- Runs on the inside of a rubber track and carries a loaded machine; 1,500 a year.
- Datum: the roller's middle. The track's inner face lies 65 mm below the axis.
- Two rows of steel guide horns stand 32 mm up from that face. Each is 17 to 35 mm off the middle at its foot and 19 to 28 at its tip.
- A coil spring, 110 mm in diameter, lies lengthwise above the middle, its axis 103 mm over the roller's.
- The beam's walls stand 84 mm off the middle on each side.
- It turns on a fixed axle with two 30205 taper bearings (25 x 52 x 16.25) and two 35 x 52 x 7 seals. The axle is 32 mm thick between the bearings.
- Load: 14 kN, sometimes on one side only, and up to 12 kN sideways from the horns when the track scrubs. Mud, water, stones.

The horns and the spring both need room at the middle, so the roller is two treads joined by a thin waist. The treads are 130 mm in diameter and run from 47 to 72 mm off the middle. The waist is 48 mm in diameter. It clears the horns' tips by 9 mm, and the treads' inner edges clear the spring by 5.

At 1,500 a year, casting this shape saves turning most of a solid bar away. Ductile iron stands the knocks from stones. It is cast lying down and turned in two chuckings.

The bearings' outer rings sit 52 to 65 mm off the middle, right under the treads. The weight goes almost straight into them, and the waist, 6 mm thick over its 36 mm bore, bends little. Each pocket is 27 mm deep, so bearing and seal share one 52 mm bore. A 44 mm relief behind the bearing keeps the iron off its inner ring. The hub is 158 mm wide and leaves 5 mm to each wall.

The model, in build123d:

```python
"""Roller. Two treads that run on the rubber, and a waist that clears the guide horns."""

import math
from build123d import *

ROLLER_D, ROLLER_HALF, ROLLER_TREAD = 130, 79, (47, 72)
WAIST_D, WAIST_HALF, WAIST_RIM = 48, 37, 104  # clears the horns by 9, and the recoil spring by 5
BEARING_OD = 52
POCKET_D = BEARING_OD - 0.02
SEAT_DEPTH, RELIEF_D, HUB_BORE = 27, 44, 36  # bearing pocket, relief beside the inner ring, bore between them


def closed(runs):
    """The face inside a chain of corners, each one point or three points of an arc."""
    edges = []
    for run, following in zip(runs, runs[1:] + runs[:1]):
        if len(run) == 3:
            edges.append(Edge.make_three_point_arc(*run))
        if (following[0] - run[-1]).length > 1e-6:
            edges.append(Edge.make_line(run[-1], following[0]))
    face = Face(Wire(edges))
    return face if face.normal_at().Z > 0 else -face


def figure(*corners):
    """A polygon of corners (u, v), or (u, v, radius) where they are rounded."""
    points, runs = [Vector(c[0], c[1]) for c in corners], []
    for k, (corner, p) in enumerate(zip(corners, points)):
        if len(corner) < 3:
            runs.append([p])
            continue
        a, b = (points[k - 1] - p).normalized(), (points[(k + 1) % len(points)] - p).normalized()
        half, r = math.acos(a.dot(b)) / 2, corner[2]
        runs.append([p + a * (r / math.tan(half)), p + (a + b).normalized() * (r / math.sin(half) - r), p + b * (r / math.tan(half))])
    return closed(runs)


def turned(*corners, at=Location(), mode=Mode.ADD):
    """A solid of revolution about z, from corners (radius, z)."""
    add(at * Solid.revolve(Plane.XZ * figure(*corners), 360, Axis.Z), mode=mode)


def hub_bore(half):
    """Corners (radius, z) of the bearing pocket at one end of a wheel, from the face inward."""
    seat = half - SEAT_DEPTH
    return [(BEARING_OD / 2 + 1, half), (POCKET_D / 2, half - 1), (POCKET_D / 2, seat), (RELIEF_D / 2, seat), (RELIEF_D / 2, seat - 2), (HUB_BORE / 2, seat - 2)]


def both_ends(corners):
    return [*corners, *[(c[0], -c[1], *c[2:]) for c in corners[::-1]]]


def roller_waist(stock=0):
    """Corners of the cast waist, from its root out to a tread; the flank leans as the horns do, and is then cut back for the recoil spring."""
    return [(WAIST_D / 2, WAIST_HALF - 6, 5), (WAIST_RIM / 2, WAIST_HALF), (ROLLER_D / 2 + stock, ROLLER_TREAD[0] + stock * (ROLLER_TREAD[0] - WAIST_HALF) / (ROLLER_D - WAIST_RIM) * 2)]


with BuildPart() as roller:
    turned(*both_ends([*roller_waist(), (ROLLER_D / 2, ROLLER_TREAD[1]), (ROLLER_D / 2 - 3, ROLLER_HALF - 4), (41, ROLLER_HALF - 4), (37, ROLLER_HALF), *hub_bore(ROLLER_HALF)]))

result = roller.part
```
